Drivers park a type 2 charging connector in this wall piece with one hand, outdoors, and it should stay there when the cable is brushed. From the centre of the connector's front face, its nose is 60.4 mm round, growing to 61.4 at 35.5 mm back, with a flat 23.2 mm above the axis; in the flat is a notch 17 wide, 10 long and 3 deep that starts 7 mm back, and the handle behind is 66 mm round up to 55 mm back, narrows to 40 at 108 and then bends down by 22°. Connector and hanging cable weigh about 9 N, a careless driver adds up to 50 N downward, and two 5 mm countersunk wood screws hold the piece to the wall; 20,000 a year.

A moving latch would need a spring and a joint that can freeze or wear, so the connector's own weight does the locking. It rests on a 27° cradle, where the drooping handle tips the nose up and keeps the notch 2.9 mm deep on a fixed catch. Lifting the handle 8° lowers the nose and frees it. The catch is under 12 mm wide in the 17 mm notch, and its long underside leads the nose in. The price is a light hold against an outward pull, which needs testing.

White flame-retardant polycarbonate is injection moulded as a 96 × 144 mm oval, 80 mm deep. It is cored from the wall side to skins of about 2 mm, but not throughout: from 45 mm off the wall the mouth's sides are solid, 5 to 6 mm thick there and 3.5 at the rim, and the catch's underside is about 5. These sections can sink and show on the white sides, so the mould should be gated at the mouth to keep them packed until they set, and the first mouldings need checking there. The back half of the mould reaches through a window to form the catch, which saves a slide; that core leans only 0.55° and needs a hardened insert. The screws sit in countersunk seats on 14 mm bosses.

The model, in FreeCAD:

```python
"""Plug holder.

The origin is the centre of its back, on the wall: X to the right, Y up, Z out of the wall.
PARKED places the connector by the centre of its front face, with Z into the handle.
"""

from math import radians, sin, tan

import FreeCAD as App
import Part
from FreeCAD import Vector

WALL = 3
HOLDER_W, HOLDER_H, HOLDER_D = 96, 144, 80
MOUTH_W, MOUTH_TOP, MOUTH_R, HOLDER_WALL, HOLDER_SKIN = 92, 51, 25, 3.5, 2
TROUGH_R, TROUGH_Y, POCKET_R = 51.5, 9, 1.2
SLOPE, STEEP, BLEND_R = 27, 68, 12  # the trough eases into a cradle between two steep falls
HOLDER_SCREWS, SEAT_D, SEAT_Z = [(-21.5, 23), (21.5, 23)], 14, 4
CATCH_W, CATCH_Y, CATCH_Z, CATCH_RECESS, ROOF_Y = 11.5, 33.5, 48, (5, 8), MOUTH_TOP - HOLDER_WALL - 1
NOSE_FLAT = 23.2
NOTCH, NOTCH_Z = (17, 3, 10), 7  # for the holder's catch and for a car that locks from above
HEAD_R = 33
GRIP_R = 20
BELLY_Z = 55
BEND_Z = 108
BELLY_R = ((BEND_Z - BELLY_Z) ** 2 + (HEAD_R - GRIP_R) ** 2) / (4 * (HEAD_R - GRIP_R))
DROOP = 8  # the parked handle rocks this far on its belly, which lifts the notch onto the catch
PARKED = App.Placement(Vector(0, CATCH_Y, CATCH_Z), App.Rotation(Vector(1, 0, 0), SLOPE + DROOP)) * App.Placement(
    Vector(0, NOTCH[1] - NOSE_FLAT - 0.1, -NOTCH_Z), App.Rotation()
)
FULCRUM = PARKED * App.Placement(Vector(0, BELLY_R - HEAD_R, BELLY_Z), App.Rotation(Vector(1, 0, 0), -DROOP))
CRADLE = FULCRUM.multVec(Vector(0, -BELLY_R - 0.03, 0))


def bosses(places, root, tip, d):
    """Drafted bosses from the face at root to tip."""
    height = tip - root
    return [Part.makeCone(d / 2 + height * tan(radians(0.7)), d / 2, height, Vector(x, y, root)) for x, y in places]


def rib(x, y, length, width, root, tip, draft=0.7):
    """A drafted block, length by width at its tip."""
    grow = 2 * abs(tip - root) * tan(radians(draft))
    wires = []
    for g, z in ((grow, root), (0, tip)):
        a, b = (length + g) / 2, (width + g) / 2
        corners = [(x - a, y - b), (x + a, y - b), (x + a, y + b), (x - a, y + b), (x - a, y - b)]
        wires.append(Part.makePolygon([Vector(u, v, z) for u, v in corners]))
    return Part.makeLoft(wires, True, True)


def turned(*profile):
    """A solid of revolution about Z from (radius, z) corners."""
    points = [Vector(0, r, z) for r, z in profile]
    face = Part.Face(Part.makePolygon(points + points[:1]))
    return face.revolve(Vector(0, 0, 0), Vector(0, 0, 1), 360)


def fillet_polyline(points, radius):
    """The edges of an open polyline with rounded corners."""
    edges, start = [], points[0]
    for before, corner, after in zip(points, points[1:], points[2:]):
        a = (before - corner).normalize()
        b = (after - corner).normalize()
        half = a.getAngle(b) / 2
        first = corner + a * (radius / tan(half))
        last = corner + b * (radius / tan(half))
        middle = corner + (a + b).normalize() * (radius / sin(half) - radius)
        edges.append(Part.LineSegment(start, first).toShape())
        edges.append(Part.Arc(first, middle, last).toShape())
        start = last
    edges.append(Part.LineSegment(start, points[-1]).toShape())
    return edges


def top_face(shape):
    return max(shape.Faces, key=lambda f: f.CenterOfMass.z)


def holder_outline(inset, z, width=MOUTH_W, top=MOUTH_TOP, r=MOUTH_R):
    half, low = width / 2 - inset, (width - HOLDER_H) / 2
    right, left = Vector(half, low, z), Vector(-half, low, z)
    edges = fillet_polyline([right, Vector(half, top - inset, z), Vector(-half, top - inset, z), left], r - inset)
    edges.append(Part.Arc(left, Vector(0, low - half, z), right).toShape())
    return Part.Wire(edges)


def holder_body(wall=0):
    """The holder's form from the oval on the wall to its mouth, or what lies a wall's thickness inside it."""
    oval = holder_outline(wall, 0, HOLDER_W, HOLDER_H / 2, HOLDER_W / 2 - 1)
    return Part.makeLoft([oval, holder_outline(wall + 1, HOLDER_D)], True, True)


def knee(y, z):
    """Where the steep fall through (y, z) meets the cradle."""
    steep, slope = tan(radians(STEEP)), tan(radians(SLOPE))
    run = (y - CRADLE.y + (z - CRADLE.z) * slope) / (steep - slope)
    return y - run * steep, z + run


def trough(wall):
    """All that lies above the trough, which falls from the back wall to the foot of the mouth."""
    foot, fall = HOLDER_WALL + 2 - HOLDER_H / 2, 5 * tan(radians(STEEP))
    back, front = (TROUGH_Y + fall, WALL - 5), (foot - fall, HOLDER_D + 5)
    path = Part.Wire(fillet_polyline([Vector(0, y, z) for y, z in (back, knee(*back), knee(*front), front)], BLEND_R))

    y, z = back
    near, far = y + TROUGH_R, y + 2 * HOLDER_H - TROUGH_R
    a, b = Vector(-TROUGH_R, near, z), Vector(TROUGH_R, near, z)
    c, d = Vector(TROUGH_R, far, z), Vector(-TROUGH_R, far, z)
    slot = Part.Wire([
        Part.Arc(a, Vector(0, y, z), b).toShape(),
        Part.LineSegment(b, c).toShape(),
        Part.Arc(c, Vector(0, far + TROUGH_R, z), d).toShape(),
        Part.LineSegment(d, a).toShape(),
    ])

    # the slot stays parallel to the wall all along the path
    pipe = Part.BRepOffsetAPI.MakePipeShell(path)
    pipe.setTrihedronMode(Vector(0, y, z), Vector(0, 0, 1))
    pipe.add(slot)
    pipe.build()
    pipe.makeSolid()
    return pipe.shape().translated(Vector(0, -wall, -wall))


def holder_pocket(wall=0):
    """The socket for the connector, grown by a wall's thickness."""
    inset = HOLDER_WALL + 1 - wall
    pocket = Part.makeLoft([holder_outline(inset + 0.8, 0 if wall else WALL), holder_outline(inset, HOLDER_D)], True, True)
    pocket = pocket.common(trough(0.9 * wall))
    if not wall:
        pocket = pocket.makeFillet(POCKET_R, [e for e in pocket.Edges if e.CenterOfMass.z < HOLDER_D - 0.001])
    return pocket


def catch_window(depth):
    """The opening in the back through which the catch is moulded."""
    return rib(0, (CATCH_Y + ROOF_Y) / 2 - 0.1, CATCH_W + 0.6, ROOF_Y - CATCH_Y + 0.2, 0, depth, 0.55)


CATCH_ROOT = PARKED.multVec(Vector(0, NOSE_FLAT + 2, NOTCH_Z))

# cored out from the wall side
hollow = rib(0, 0, HOLDER_W, HOLDER_H, 0, HOLDER_D - 3).common(holder_body(HOLDER_SKIN))
hollow = hollow.makeFillet(POCKET_R, top_face(hollow).Edges)
hollow = hollow.cut(holder_pocket(HOLDER_SKIN))
hollow = hollow.cut(rib(0, ROOF_Y, CATCH_W + 6, 4.5, HOLDER_D, 0, 0.55))
hollow = hollow.cut(
    trough(0.7 * HOLDER_SKIN).common(
        rib(0, MOUTH_TOP - (MOUTH_R + HOLDER_H) / 2, HOLDER_W, HOLDER_H, HOLDER_D, HOLDER_D / 2 + 5, 3)
    )
)

# its underside leads the nose down, and its tip hooks into the notch
profile = [
    (CATCH_Y, CATCH_Z),
    (CATCH_ROOT.y, CATCH_ROOT.z),
    (ROOF_Y + 1, CATCH_ROOT.z),
    (ROOF_Y + 1, HOLDER_D - 0.5),
    (CATCH_Y + 0.6, HOLDER_D - 0.5),
    (CATCH_Y, CATCH_Z),
]
catch = Part.Face(Part.makePolygon([Vector(-CATCH_W, y, z) for y, z in profile])).extrude(Vector(2 * CATCH_W, 0, 0))
catch = catch.common(rib(0, ROOF_Y, CATCH_W - 0.3, MOUTH_TOP, CATCH_Z - 1, HOLDER_D, 0.6))
catch = catch.cut(rib(0, ROOF_Y - CATCH_RECESS[1] / 2, *CATCH_RECESS, CATCH_ROOT.z + 4, HOLDER_D, -1))

holder = holder_body()
holder = holder.makeFillet(1.5, top_face(holder).Edges)
holder = holder.cut(holder_pocket())
holder = holder.cut(hollow)
holder = holder.cut(catch_window(CATCH_ROOT.z))
holder = holder.fuse(catch).removeSplitter()
holder = holder.multiFuse(bosses(HOLDER_SCREWS, WALL, SEAT_Z + 1, SEAT_D)).removeSplitter()
seat = turned((0, 2), (5.8, 2), (5.8, 0), (5, 0), (2.7, -2.3), (2.7, -SEAT_Z), (0, -SEAT_Z))
for x, y in HOLDER_SCREWS:
    holder = holder.cut(seat.translated(Vector(x, y, SEAT_Z)))

result = holder
Part.show(result)
```
